A washer for microplates has a lid that swings on two short pins, one at each side. Distances are from the outer face of the fixed plastic lug that holds the pin.

- The lug is 6 mm thick, with a reamed 6.0 mm bore. The pin must stay fast in it.
- The lid's wall stands outside the lug, from 0.6 to 3.6 mm, with a 6.4 mm hole. It swings 96 degrees on the pin, by hand.
- Nothing may stand out past the lid's outer face.
- A hand may lean on the shut lid with 50 N, 200 mm ahead of the pins. The lid's stop is 48 mm ahead of them, beside one pin, which then takes up to 50 x 200 / 48 = 208 N.
- Splashes of buffer salts, detergent and ethanol.
- Two per machine, 3,000 a year.

One end has to grip a plastic bore while the other serves as a bearing, so the pin has two diameters. It is turned from stainless 303, which cuts well and withstands the splashes.

The inner 6 mm is knurled to 6.06 mm, a press fit of 0.06 mm over 5.7 mm of the lug. The outer 3 mm is a smooth 5.9 mm journal with a chamfered tip. It slips through the 6.0 mm bore ahead of the knurl, so the pin can be pressed in from the lug's inner side. The journal ends 0.6 mm inside the lid's outer face and reaches 2.4 mm into its wall.

A 4.5 mm bore runs through the pin. The load acts about 1.8 mm from the lug, so the bending stress is 208 x 1.8 / 13.3 mm³ = 28 MPa, far below the steel's yield of roughly 240 MPa.

The part in CadQuery (millimetres):

```python
"""Hood pin, which holds the lid. z runs inward from the journal's tip, which lies 3 mm outside the lug's outer face."""

import cadquery as cq

PIN_D = 6
PIN_BORE = 4.5
JOURNAL_L = 3
PIN_PRESS = 0.06
LUG_T = 6
PIN_L = JOURNAL_L + LUG_T
JOURNAL_R, KNURL_R = PIN_D / 2 - 0.05, (PIN_D + PIN_PRESS) / 2
PIN = [(PIN_BORE / 2, 0), (JOURNAL_R - 0.2, 0), (JOURNAL_R, 0.4), (JOURNAL_R, JOURNAL_L), (KNURL_R, JOURNAL_L + 0.3), (KNURL_R, PIN_L), (PIN_BORE / 2, PIN_L)]

result = cq.Workplane("XZ").polyline(PIN).close().revolve(360, (0, 0, 0), (0, 1, 0))
```
